- This part joins a bread maker's pan to the machine and surrounds the drive couplings.
- Datum: the pan's underside, z downward.
- Pan: its floor is flat to 72 mm diameter. A seal inside pushes the floor down on this part with up to 1.6 kN when hot.
- Bearing housing: three 8 mm posts end at z = 0, at radius 26 mm, 120° apart, one of them in line with a 5.3 mm lug (see Machine), with blind M4 threads. Its 34.4 mm spigot reaches z = 6.2 mm and needs centring.
- Couplings: they sweep 55.3 mm diameter from z = 12.9 to 31 mm.
- Machine: a socket centres a 70 mm rim that ends at z = 35 mm. Its catches take four round lugs at 90°: one pair of 4.2 mm diameter at z = 28, spanning 77.6 mm; one pair of 5.3 mm at z = 23.5, spanning 84.6 mm.
- Kneading torque: 2.5 N·m.
- Washing water gets in and must get out; 180 °C.
- Needed: 50,000 a year.

Round lugs, a register and a floor in one piece suit a die casting in A380, which also stands the heat. Two slides form the lugs and the outside.

- **Foot:** a ring of 69.4 to 75 mm diameter backs the outer edge of the pan's flat floor, where the seal pushes.
- **Floor:** 2 mm thick and held 2 mm off the pan, with three bosses up to z = 0. The posts bear on these, so the M4 countersunk screws clamp metal on metal.
- **Centring:** a 34.6 mm bore and a collar in four segments take the spigot with 0.2 mm of play.
- **Wall:** 1.5 mm at the rim, opening outward for draft; its inside clears the couplings by more than 3 mm a side.
- **Drains:** three radial slots, 4 mm wide, run from the floor out into the groove in the foot. Plain holes in the floor do not empty that groove: with the pan upright it reaches 5.5 mm below the floor's upper face and keeps about 2.4 ml of water. So the slots are cored from the pan's side down to z = 8 mm, through the groove's inner wall and 0.5 mm past its bottom. They lie midway between the screws and take only 12 mm out of that wall's 200 mm round. Drops that cling in a groove only about 2 mm wide must be shaken out, or dry in the next bake.

A groove 7.5 mm deep lightens the foot from the pan's side. Past it the wall is still about 5 mm thick, so pores may form there; nothing has to seal on that side. Shared by four lugs, the torque is only about 16 N each.

The part in FreeCAD (millimetres):

```python
"""Base."""

import math

import FreeCAD as App
import Part
from FreeCAD import Vector

BASE_D, BASE_H, BASE_WALL = 70, 35, 1.5
BAND_D, BAND_H, FOOT_D, FOOT_H, NECK_H = 72.8, 13, 75, 3, 29
BASE_FLOOR_D, BASE_FLOOR_Z, BASE_FLOOR_T = 61, 4, 2
SKIRT_D, SKIRT_DEPTH = 69.4, 7.5  # cored from the pan's side
LUGS = [(0, 4.2, 38.8, 28), (90, 5.3, 42.3, 23.5)]  # pairs: angle, diameter, reach, height; the machine's bayonet
PAD_W, PAD_FROM, PAD_H = 9.6, 22.4, 0.5
DRAIN_W, DRAIN_FROM, DRAIN_DEPTH = 4, 25.6, 8  # cored from the pan's side, past the bottom of the groove
PIP_D, PIP_H, PIP_PITCH, PIP_Y = 2, 0.3, 12, -27  # either side of the front screw
COLLAR_BORE, COLLAR_D, COLLAR_H, NOTCH_D, NOTCH_ANGLE = 34.6, 39.5, 3, 40.6, 52
SCREW_AT, SCREW_ANGLE, SCREW_HOLE_D, SINK_D = 26, 30, 4.5, 8.5
BOSS_D, CAST_R = 8.5, 0.8

ORIGIN, Z_AXIS = Vector(0, 0, 0), Vector(0, 0, 1)


def sector(inner, outer, start, end, z, grow=0):
    """A ring sector at height z, with every side moved out by grow."""
    inner, outer = inner - grow, outer + grow

    def polar(radius, angle, side=0):
        a = math.radians(angle) + side * math.asin(grow / radius)
        return Vector(radius * math.cos(a), radius * math.sin(a), z)

    middle = (start + end) / 2
    a, b = polar(inner, start, -1), polar(outer, start, -1)
    c, d = polar(outer, end, 1), polar(inner, end, 1)
    return Part.Wire([
        Part.LineSegment(a, b).toShape(),
        Part.Arc(b, polar(outer, middle), c).toShape(),
        Part.LineSegment(c, d).toShape(),
        Part.Arc(d, polar(inner, middle), a).toShape(),
    ])


def bar(start, end, width, z, grow=0):
    """A bar along x at height z, round at its start, with every side moved out by grow."""
    x, r = start + width / 2, width / 2 + grow
    a, b = Vector(x, -r, z), Vector(end + grow, -r, z)
    c, d = Vector(end + grow, r, z), Vector(x, r, z)
    return Part.Wire([
        Part.LineSegment(a, b).toShape(),
        Part.LineSegment(b, c).toShape(),
        Part.LineSegment(c, d).toShape(),
        Part.Arc(d, Vector(x - r, 0, z), a).toShape(),
    ])


def screw_circle():
    angles = [math.radians(SCREW_ANGLE + 120 * k) for k in range(3)]
    return [Vector(SCREW_AT * math.cos(a), SCREW_AT * math.sin(a), 0) for a in angles]


rim, band, foot, floor, skirt = BASE_D / 2, BAND_D / 2, FOOT_D / 2, BASE_FLOOR_D / 2, SKIRT_D / 2
under, bore = BASE_FLOOR_Z - BASE_FLOOR_T, COLLAR_BORE / 2

wall = [
    (bore, under), (skirt - 2.6, under), (skirt - 2.2, SKIRT_DEPTH), (skirt - 0.4, SKIRT_DEPTH), (skirt, 0), (foot, 0), (foot, FOOT_H),
    (band + 0.1, FOOT_H + 0.6), (band, BAND_H), (band - 0.7, BAND_H + 0.7), (rim + 0.4, NECK_H), (rim + 0.1, NECK_H + 0.5), (rim, BASE_H),
    (rim - BASE_WALL, BASE_H), (floor, BASE_FLOOR_Z), (bore + 0.1, BASE_FLOOR_Z), (bore, under),
]
base = Part.Face(Part.makePolygon([Vector(x, 0, z) for x, z in wall])).revolve(ORIGIN, Z_AXIS, 360)
corners = [
    e for e in base.Edges
    if isinstance(e.Curve, Part.Circle)
    and floor - 0.1 < e.Curve.Radius < skirt
    and BASE_FLOOR_Z - 0.1 < e.Curve.Center.z < SKIRT_DEPTH + 0.1
]
base = base.makeFillet(0.7, corners)

for angle, d, reach, height in LUGS:
    lug = Part.makeCone(d / 2 + 0.08, d / 2 - 0.08, reach - rim + 1, Vector(rim - 1, 0, height), Vector(1, 0, 0))
    lug = lug.makeFillet(0.8, [e for e in lug.Edges if e.CenterOfMass.x > reach - 0.01])
    for turn in (angle, angle + 180):
        base = base.fuse(lug.rotated(ORIGIN, Z_AXIS, turn))

pad_draft = PAD_H * math.tan(math.radians(20))
pad = Part.makeLoft([
    bar(PAD_FROM, floor + 1, PAD_W, BASE_FLOOR_Z),
    bar(PAD_FROM, floor + 1, PAD_W, BASE_FLOOR_Z + PAD_H, -pad_draft),
], True, True)
for k in range(6):
    base = base.fuse(pad.rotated(ORIGIN, Z_AXIS, 60 * k))

for x in (-PIP_PITCH / 2, PIP_PITCH / 2):
    base = base.fuse(Part.makeCone(PIP_D / 2, PIP_D / 2 - PIP_H, PIP_H, Vector(x, PIP_Y, BASE_FLOOR_Z)))

# the collar that centres the housing stands on four tongues
tongue_draft = COLLAR_H * math.tan(math.radians(4))
notch_draft = BASE_FLOOR_T * math.tan(math.radians(3))
for k in range(4):
    tongue = (bore + 0.1, COLLAR_D / 2, 90 * k + NOTCH_ANGLE / 2, 90 * k + 90 - NOTCH_ANGLE / 2)
    bottom = sector(*tongue, BASE_FLOOR_Z)
    top = sector(*tongue, BASE_FLOOR_Z + COLLAR_H, -tongue_draft)
    base = base.fuse(Part.makeLoft([bottom, top], True, True))
    notch = (bore - 2, NOTCH_D / 2 - 0.1, 90 * k - NOTCH_ANGLE / 2 + 0.4, 90 * k + NOTCH_ANGLE / 2 - 0.4)
    bottom = sector(*notch, under)
    top = sector(*notch, BASE_FLOOR_Z, notch_draft)
    base = base.cut(Part.makeLoft([bottom, top], True, True))

for at in screw_circle():
    base = base.fuse(Part.makeCone(BOSS_D / 2, BOSS_D / 2 + 0.15, under, at))
roots = [
    e for e in base.Edges
    if isinstance(e.Curve, Part.Circle)
    and abs(e.Curve.Center.z - under) < 0.01
    and BOSS_D / 2 < e.Curve.Radius < BOSS_D
]
base = base.makeFillet(CAST_R, roots)

sink = BASE_FLOOR_Z - (SINK_D - SCREW_HOLE_D) / 2
for at in screw_circle():
    screw_hole = Part.makeCone(SCREW_HOLE_D / 2 - 0.1, SCREW_HOLE_D / 2, sink, at)
    countersink = Part.makeCone(SCREW_HOLE_D / 2, SINK_D / 2, BASE_FLOOR_Z - sink, at + Vector(0, 0, sink))
    base = base.cut(screw_hole.fuse(countersink))

# the drains end in the middle of the groove, and empty it through its inner wall
drain_draft = DRAIN_DEPTH * math.tan(math.radians(1))
drain = Part.makeLoft([
    bar(DRAIN_FROM, skirt - 1.3, DRAIN_W, 0),
    bar(DRAIN_FROM, skirt - 1.3, DRAIN_W, DRAIN_DEPTH, -drain_draft),
], True, True)
for k in range(3):
    base = base.cut(drain.rotated(ORIGIN, Z_AXIS, SCREW_ANGLE + 60 + 120 * k))

result = base
Part.show(result)
```
